The right outer end of a steel pedestal must hold up a thin hood, take a removable cover, and offer the machine's outside terminal for an M6 bonding screw. With y back from the machine's front and z from the worktop, the hood's inside runs from y 653.5 to 846.5 and up to z 168.5, with upper corners of 25.5 mm radius; the cover ends at y 824 and has 4.5 mm holes at y 700 and 770, z 158, and at y 662 and 813, z 24 and 107, and a 4 mm base plate meets the inner face at the bottom. Behind it an 80 mm sprocket, centred at y 730, z 83, must come out sideways for repair; the place is splashed and wiped daily, loads are those of a hand leaning on it, and 300 a year are wanted.

Repair decides the shape: the plate is a frame round a window. The window measures 131 x 126 mm with 12 mm corners, so the 80 mm sprocket passes with room for fingers and pliers.

I cut it by laser from 4 mm stainless steel 304, then drill and tap it in a jig. Four millimetres give the cover's six M4 screws a full diameter of thread, so they need no nuts. The outline follows the hood's inside, 193 x 168.5 mm with 25.5 mm corners, and so backs the thin sheet along its whole edge. The webs beside the window are at least 18.5 mm wide, enough to seat the cover all round its screws.

The bonding screw gets a 6.6 mm hole at y 834, z 123. That is 10 mm behind the cover's edge, so the terminal stays in reach with the cover on. A nut welded inside gives it its thread.

CAD program (FreeCAD, mm):

```python
"""Earth cheek."""

import FreeCAD as App
import Part
from FreeCAD import Vector

TOPS = 1.5  # thickness of the hood's sheet
CLEAR = {3: 3.4, 4: 4.5, 5: 5.5, 6: 6.6, 8: 9}  # clearance holes
PEDESTAL_FRONT = 652
PEDESTAL_BACK = 848
PEDESTAL_H = 170
PEDESTAL_R = 27
CHEEK_T = 4
CHEEK_WINDOW = (672, 803, 20, 146)
CHEEK_SCREWS = [(700, 158), (770, 158), (662, 107), (813, 107), (662, 24), (813, 24)]
EARTH_SCREW = (834, 123)


def between(u0, u1, v0, v1):
    return Part.makeBox(CHEEK_T, u1 - u0, v1 - v0, Vector(0, u0, v0))


def corners(plate):
    return [e for e in plate.Edges if abs(e.Length - CHEEK_T) < 1e-6]


def holes(d, centres):
    return [Part.makeCylinder(d / 2, CHEEK_T, Vector(0, y, z), Vector(1, 0, 0)) for y, z in centres]


CHEEK_FRONT, CHEEK_BACK, CHEEK_TOP = PEDESTAL_FRONT + TOPS, PEDESTAL_BACK - TOPS, PEDESTAL_H - TOPS


def outer_cheek():
    plate = between(CHEEK_FRONT, CHEEK_BACK, 0, CHEEK_TOP)
    crown = [e for e in corners(plate) if e.CenterOfMass.z > CHEEK_TOP / 2]
    plate = plate.makeFillet(PEDESTAL_R - TOPS, crown)
    window = between(*CHEEK_WINDOW)
    window = window.makeFillet(12, corners(window))
    return plate.cut([window] + holes(4, CHEEK_SCREWS))


cheek = outer_cheek().cut(holes(CLEAR[6], [EARTH_SCREW]))

result = cheek
Part.show(result)
```
